Please design the hub between a robotic hand's arm flange and its neck. It goes on after the flange has been bolted to the arm, and the hand is then slid over it and fixed from the side.

Heights are from the arm's face, on the hand's axis. The flange's top is at 8.5 mm, with a central bore of 10 mm and four M3 threads on a 17 mm circle, at 45 degrees to x. The neck has a 34 mm bore, closed at height 24. Its five M2.5 screws enter at height 16.5, at 30, 150, 210, 270 and 330 degrees. At 90 degrees an M8 socket comes through the neck at height 15.3; its body ends 16 mm from the axis and its leads go up the middle.

Worst load: 13 N m of tipping from the fingertips. Quantity: 300 a year, for dry rooms.

The hub has to locate on two round fits and leave its middle free for leads, so it is a cup turned from 6061 bar.

A short pilot drops into the flange's 10 mm bore. The outside is 33.96 mm for the neck's 34 mm bore, from height 8.5 to 20. The floor is 2.5 mm thick and takes four M3 screws from inside. Tipping over the rim puts the farther pair 23 mm from the edge and the nearer 11 mm: 13,000 × 23 / (2 × (23² + 11²)) = 230 N each, little for M3.

A 25 mm bore leaves a 4.5 mm wall, enough thread for the M2.5 screws, which see about 190 N in shear. At the back a 10 mm slot runs from the middle out through the wall, so the hand can be lowered over the hub with its socket and leads in place.

The slot and bolt circle are milled after turning; the radial threads follow in a jig.

CAD program (CadQuery, mm):

```python
"""Wrist hub."""

import cadquery as cq

FLANGE_TOP = 8.5
HUB_D, HUB_TOP, HUB_BORE, HUB_FLOOR, HUB_PILOT, HUB_CIRCLE, HUB_SLOT = 34, 20, 25, 11, (10, 2), 17, 10
NECK_SCREW_Z = 16.5
NECK_SCREWS = range(-210, 90, 60)


def make_wrist_hub():
    """Covers the flange's bolts and carries the neck."""
    r, pilot, low = HUB_D / 2 - 0.02, HUB_PILOT[0] / 2 - 0.02, FLANGE_TOP - HUB_PILOT[1]
    part = (
        cq.Workplane("XZ")
        .polyline([(0, low), (pilot - 0.5, low), (pilot, low + 0.5), (pilot, FLANGE_TOP), (r, FLANGE_TOP), (r, HUB_TOP - 0.5), (r - 0.5, HUB_TOP),
                   (HUB_BORE / 2, HUB_TOP), (HUB_BORE / 2, HUB_FLOOR), (0, HUB_FLOOR)])
        .close()
        .revolve(360, (0, 0, 0), (0, 1, 0))
    )
    slot = (
        cq.Workplane("XY", origin=(0, 0, HUB_FLOOR))
        .center(0, HUB_D / 2)
        .rect(HUB_SLOT, HUB_D)
        .extrude(HUB_TOP - HUB_FLOOR)
    )
    part = part.cut(slot)  # the socket and its leads pass here
    bolts = (
        cq.Workplane("XY", origin=(0, 0, FLANGE_TOP))
        .polarArray(HUB_CIRCLE / 2, 45, 360, 4)
        .circle(3.2 / 2)
        .extrude(HUB_FLOOR - FLANGE_TOP)
    )
    part = part.cut(bolts)
    neck_screw = cq.Workplane("YZ", origin=(r + 1 - 7, 0, NECK_SCREW_Z)).circle(2.5 / 2).extrude(7)
    for angle in NECK_SCREWS:
        part = part.cut(neck_screw.rotate((0, 0, 0), (0, 0, 1), angle))
    return part


result = make_wrist_hub()
```
